- Clamps up to two 1.5 mm² wires in a limit switch and leads 6 A to a fixed contact.
- Datum: the front face of the plastic case it is pushed into, and the side of its leg that carries the contact.
- Slot in the case: 6.6 mm wide and 0.87 mm high, widening to 7.0 mm at a step 7.2 mm in. The case ends 11.9 mm in.
- Contact rivet: 1.5 mm shank, 9.5 mm in.
- Clamp screw: M3, its axis 4.4 mm from the leg's contact side, with a square nut behind in the case.
- A clamp plate under the screw has two ears, 3 mm wide, 0.76 mm thick and 7 mm apart inside, centred on the screw. One ear lies toward the leg. They must pass the terminal as the screw tightens.
- Must stay put when wires are pulled; no soldering, no extra fixings.
- Four in each switch: 400,000 a year.

Wire and contact lie at right angles, so the terminal is an angle: a leg through the case and a pad across its front. Brass C260 conducts, bends without cracking and suits a progressive die at this volume.

At 0.91 mm thick the leg is slightly tight in its slot. Barbs stand out 0.2 mm on each edge, squeeze through the 6.6 mm part and catch behind the step, so the leg holds itself. It ends 0.1 mm short of the case's back.

The pad is 6.5 mm wide with a 3.2 mm hole for the screw. One ear of the clamp plate passes over the pad's free end. The other would strike the bend, so I cut a window 3.4 mm wide through it. The metal left there is 3.1 x 0.91 mm, about 2.8 mm², which carries 6 A at 2.1 A/mm².

The bend has a 0.75 mm inner radius. A 1.6 mm hole takes the contact rivet.

CAD program (FreeCAD, mm):

```python
"""Terminal. The leg runs along +Y, the pad rises along +Z.

The case's front face is at y = -3.7, the leg's contact side at z = 0.91.
"""

import math

import FreeCAD as App
import Part
from FreeCAD import Vector

PLAY = 0.15
BODY_D = 24
BACK = BODY_D / 2
FLOOR = BACK - 2.5
CASE_FACE = -3.7
LID_T = 1.3
CASE_BACK = FLOOR - LID_T
CARRIER_D = 4.4
CARRIER_Y, DECK = CASE_BACK - PLAY - CARRIER_D / 2, CASE_BACK - 2 * PLAY - CARRIER_D
RIVET_HOLE = 1.6
TERMINAL_W, TERMINAL_T, TERMINAL_R, TERMINAL_END, TERMINAL_BARB = 6.5, 0.91, 0.75, CASE_BACK - 0.1, (0.2, 1.5)
TERMINAL_SCREW_Z, PAD_L, PAD_Y = 5.35, 6.7, CASE_FACE - TERMINAL_T
TERMINAL_L = TERMINAL_SCREW_Z + PAD_L / 2
PLATE_HOLE = 3.2
EAR_WINDOW = (3.4, 2)

x = -TERMINAL_W / 2
outer_r = TERMINAL_R + TERMINAL_T
bend_y, bend_z = CASE_FACE + TERMINAL_R, outer_r
diagonal = math.sqrt(0.5)

leg_bottom = Vector(x, bend_y, 0)
end_bottom = Vector(x, TERMINAL_END, 0)
end_top = Vector(x, TERMINAL_END, TERMINAL_T)
leg_top = Vector(x, bend_y, TERMINAL_T)
inner_mid = Vector(x, bend_y - TERMINAL_R * diagonal, bend_z - TERMINAL_R * diagonal)
pad_back = Vector(x, CASE_FACE, bend_z)
pad_back_top = Vector(x, CASE_FACE, TERMINAL_L)
pad_front_top = Vector(x, PAD_Y, TERMINAL_L)
pad_front = Vector(x, PAD_Y, bend_z)
outer_mid = Vector(x, bend_y - outer_r * diagonal, bend_z - outer_r * diagonal)

profile = Part.Wire([
    Part.LineSegment(leg_bottom, end_bottom).toShape(),
    Part.LineSegment(end_bottom, end_top).toShape(),
    Part.LineSegment(end_top, leg_top).toShape(),
    Part.Arc(leg_top, inner_mid, pad_back).toShape(),
    Part.LineSegment(pad_back, pad_back_top).toShape(),
    Part.LineSegment(pad_back_top, pad_front_top).toShape(),
    Part.LineSegment(pad_front_top, pad_front).toShape(),
    Part.Arc(pad_front, outer_mid, leg_bottom).toShape(),
])
terminal = Part.Face(profile).extrude(Vector(TERMINAL_W, 0, 0))

barbs = Part.Face(Part.makePolygon([
    Vector(-TERMINAL_W / 2 - TERMINAL_BARB[0], DECK, 0),
    Vector(TERMINAL_W / 2 + TERMINAL_BARB[0], DECK, 0),
    Vector(TERMINAL_W / 2, DECK + TERMINAL_BARB[1], 0),
    Vector(-TERMINAL_W / 2, DECK + TERMINAL_BARB[1], 0),
    Vector(-TERMINAL_W / 2 - TERMINAL_BARB[0], DECK, 0),
])).extrude(Vector(0, 0, TERMINAL_T))
rivet_hole = Part.makeCylinder(RIVET_HOLE / 2, TERMINAL_T, Vector(0, CARRIER_Y, 0))
screw_hole = Part.makeCylinder(PLATE_HOLE / 2, TERMINAL_T, Vector(0, PAD_Y, TERMINAL_SCREW_Z), Vector(0, 1, 0))

# A window through the bend, for an ear of the clamp plate
window_bottom, window_top = -1, TERMINAL_L - PAD_L
window = Part.makeBox(EAR_WINDOW[0], EAR_WINDOW[1], window_top - window_bottom,
                      Vector(-EAR_WINDOW[0] / 2, PAD_Y, window_bottom))
window = window.makeFillet(0.3, [e for e in window.Edges if abs(e.tangentAt(e.FirstParameter).y) > 0.9])

result = terminal.fuse(barbs).removeSplitter().cut(rivet_hole).cut(screw_hole).cut(window)
Part.show(result)
```
